- Under liquid nitrogen, it holds 29 sample pucks in place on a flat 430 stainless plate, 500 mm across, so that a robot finds them.
- Datum: the plate's centre. Seats are 78 mm apart in rows 67.55 mm apart, with 2, 5, 6, 5, 6 and 5 seats from y = +202.65 down, each row centred on x = 0.
- Pucks: 67 mm across, 10 mm high, with a notch 6 wide and 3 deep toward +x. Play wanted: 0.2 mm. They are lowered in by hand tongs, half blind.
- Fixing to the plate: 50 M4 screws at the corners between seats; M5 screws at (0, 180.1) and (±156, −90.1), which pass through the plate into three posts under it; 3 mm dowels at (±156, 90.1) and (−39, −157.6).
- It is assembled warm and used at −196 °C. 10 a year.

Play of 0.2 mm over 29 seats calls for milled windows, so this is an 8 mm disc of 6061, which mills quickly. A laser first cuts the windows undersize. Windows, lead-ins and dowel slots are then finished in one set-up, so their spacing comes from one machine zero.

Each window is 67.2 mm across, with a finger 5.8 mm wide that enters the puck's notch and clocks it. A 2 mm chamfer guides a puck in. Between windows 10.8 mm of metal is left, or 6.8 mm at the top. The puck stands 2 mm proud.

Aluminium shrinks about 0.4 mm more than the steel plate at the dowels' radius. The dowels therefore run in radial slots with 1 mm to spare each way, which keep the disc centred. The M4 screws have 5.5 mm holes for the same reason. The disc is anodised black.

CAD program (CadQuery, mm):

```python
"""Puck guide. 29 milled windows with a lead-in, each with a finger for the puck's notch. It shrinks more than the plate, so its screw holes are wide."""

import math
import cadquery as cq

CLEARANCE = {2.5: 2.9, 3: 3.4, 4: 4.5, 5: 5.5, 6: 6.6, 8: 9, 10: 11, 12: 13.5}
SLIP = 0.04  # play of a dowel across its slot
PUCK_PLATE_D = 500
GUIDE_T = 8
PUCK_D = 67
PUCK_PITCH = 78
PUCK_NOTCH = 6
PUCK_PLAY = 0.2
GUIDE_LEAD_IN = 2
CREEP = 1
PUCK_ROWS = {3: 2, 2: 5, 1: 6, 0: 5, -1: 6, -2: 5}
PUCK_SEATS = [((k - (n - 1) / 2) * PUCK_PITCH, row * PUCK_PITCH * math.sqrt(3) / 2) for row, n in PUCK_ROWS.items() for k in range(n)]


def polar(r, angle):
    return r * math.cos(math.radians(angle)), r * math.sin(math.radians(angle))


def guide_screws():
    """The corners between the seats; three of them stand on posts, and three have dowels."""
    corners = {(round(x + u, 1), round(y + v, 1)) for x, y in PUCK_SEATS for u, v in (polar(PUCK_PITCH / math.sqrt(3), 30 + 60 * k) for k in range(6))}
    inside = sorted(p for p in corners if math.hypot(*p) < 230 and p[1] > -165)
    posts = [min(inside, key=lambda p: math.dist(p, polar(180, angle))) for angle in (90, 210, 330)]
    dowels = [min(set(inside) - set(posts), key=lambda p: math.dist(p, polar(180, angle))) for angle in (30, 150, 255)]
    return [p for p in inside if p not in posts + dowels], posts, dowels


def radial_slots(body, points, w, depth):
    """Three of these hold a disc centred and clocked, and let it shrink."""
    slot = (
        cq.Workplane("XY")
        .box(w + 2 * CREEP + SLIP, w + SLIP, depth, centered=(True, True, False))
        .edges("|Z")
        .fillet(w / 2)
    )
    for x, y in points:
        angle = math.degrees(math.atan2(y, x))
        body = body.cut(slot.rotate((0, 0, 0), (0, 0, 1), angle).translate((x, y, 0)))
    return body


GUIDE_SCREWS, PLATE_POSTS, GUIDE_DOWELS = guide_screws()


def notched(grown=0):
    """A puck's outline, or, grown all round, its window's."""
    r, depth = PUCK_D / 2 + grown, PUCK_NOTCH / 2 - grown
    nose = PUCK_D / 2  # centre of the notch's round end
    corner = 1.5 + grown
    # centre of the corner's arc, which touches the rim and the notch
    x = ((r - corner) ** 2 - (depth + corner) ** 2 + nose**2) / (2 * nose)
    y = math.sqrt((r - corner) ** 2 - x**2)
    rim_x, rim_y = x * r / (r - corner), y * r / (r - corner)
    notch_x = nose + (x - nose) * depth / (depth + corner)
    notch_y = y * depth / (depth + corner)
    return (
        cq.Workplane("XY")
        .moveTo(rim_x, rim_y)
        .threePointArc((-r, 0), (rim_x, -rim_y))
        .tangentArcPoint((notch_x, -notch_y), relative=False)
        .threePointArc((nose - depth, 0), (notch_x, notch_y))
        .tangentArcPoint((rim_x, rim_y), relative=False)
        .close()
    )


window = notched(PUCK_PLAY / 2).extrude(GUIDE_T).val()
windows = cq.Workplane("XY").pushPoints(PUCK_SEATS).eachpoint(lambda loc: window.moved(loc))

guide = cq.Workplane("XY").circle(PUCK_PLATE_D / 2).extrude(GUIDE_T).cut(windows)
guide = (
    guide.faces(">Z")
    .edges()
    .filter(lambda edge: edge.radius() < PUCK_D)
    .chamfer(GUIDE_LEAD_IN)
)
guide = guide.pushPoints(GUIDE_SCREWS).circle(CLEARANCE[5] / 2).cutBlind(GUIDE_T)
guide = guide.pushPoints(PLATE_POSTS).circle(CLEARANCE[6] / 2).cutBlind(GUIDE_T)
guide = radial_slots(guide, GUIDE_DOWELS, 3, GUIDE_T)

result = guide
```
